**Job:** in a plough's stone release, a bowed leaf spring pushes the far end of a lever, which pulls a rod and holds the leg on its seats. Two of these parts, 22 mm apart, form one lever.

**Interfaces**, in mm from the pivot, x forward:
- 25 pins at the pivot and at (-43, -62) for the rod.
- A 50 pin at (-10, -200) for the spring, which turns in the lever.
- A round spacer, 30 in diameter and 22 long, is welded between the two parts at (-84, -130).
- The spring's leaves are forked 50 wide round the pair.
- The leg's tube ends at x = 60, and spans y = -25 to -105.

**Loads and motion:** the spring pushes rearward with 26 kN, and the rod answers with 84 kN. Allow half as much again when a stone swings the lever forward by 48°; it must clear the tube's end until then.

**Number:** 4,000 a year, used in dust and mud.

Two plates of 12 mm with 22 mm between them are 46 mm over all, and fit the 50 mm fork in the leaves. S355 is enough, and the plate is laser-cut with its three holes.

A straight lever would strike the tube as it swings. This one bends rearward round the tube's end, and a hollow in its front edge takes the tube's corner at full swing. There the 72 mm boss round the spring's pin meets the tube's side and ends the movement.

The hollow leaves a neck about 63 mm wide, 89 mm from the spring's line. Each plate takes 13 kN there: 13 kN x 89 mm over 12 x 63² / 6 gives 146 MPa, and about 220 with the allowance. The section through the rod's hole is loaded harder: it lies 138 mm from the spring's line, and has 27 and 21 mm of plate beside the hole, a section modulus of about 9,800 mm³. There 13 kN x 138 mm gives 183 MPa, and about 275 with the allowance, still below the 355 at which S355 yields. At the rod's pin, 42 kN presses the hole with 42,000 / (25 x 12) = 140 MPa, or 210 at full swing.

CAD program (OpenSCAD, mm):

```openscad
// Lever. From its pivot; it curves round the end of the leg's tube, and at full swing its boss meets the tube's side.

$fn = 96;

THIN = 12;
LEVER_PIVOT = [-850, 65];
ROD_PIN = [-893, 3];
SPRING_AT = [-510, -135];
SPRING_LENGTH = 700;
SPRING_EYE = 50;
SPRING_BOSS = 72;
LEVER_PIN = 25;

eps = 0.01;

rod = ROD_PIN - LEVER_PIVOT;
spring = SPRING_AT - [SPRING_LENGTH / 2, 0] - LEVER_PIVOT;

function unit(v) = v / norm(v);

// The arc of radius r that rounds corner p between its neighbours a and b.
function rounded(a, p, b, r) =
    let (
        u = unit(a - p),
        v = unit(b - p),
        half = acos(u * v) / 2,
        centre = p + unit(u + v) * r / sin(half),
        from = p + u * r / tan(half) - centre,
        start = atan2(from.y, from.x),
        sweep = sign(cross(p - a, b - p)) * (180 - 2 * half),
        steps = ceil($fn * abs(sweep) / 360)
    )
    [for (i = [0 : steps]) centre + r * [cos(start + sweep * i / steps), sin(start + sweep * i / steps)]];

// A plate through [x, y] corners, where a third number rounds the corner.
module plate(thickness, corners) {
    n = len(corners);
    points = [for (corner = corners) [corner.x, corner.y]];
    linear_extrude(thickness, center = true)
        polygon([
            for (i = [0 : n - 1])
                each len(corners[i]) > 2
                    ? rounded(points[(i + n - 1) % n], points[i], points[(i + 1) % n], corners[i][2])
                    : [points[i]]
        ]);
}

module boss() {
    translate(spring)
        cylinder(d = SPRING_BOSS, h = THIN, center = true);
}

module hole(at, diameter) {
    translate(at)
        cylinder(d = diameter, h = THIN + 2 * eps, center = true);
}

difference() {
    union() {
        plate(THIN, [
            [42, 30, 26], [-18, 30, 26], [-95, -62, 60], [-122, -150, 50],
            [-33, -227], [3, -185], [-52, -120, 15], [-12, -78, 40]
        ]);
        boss();
    }
    for (at = [[0, 0], rod])
        hole(at, LEVER_PIN);
    hole(spring, SPRING_EYE);
}
```
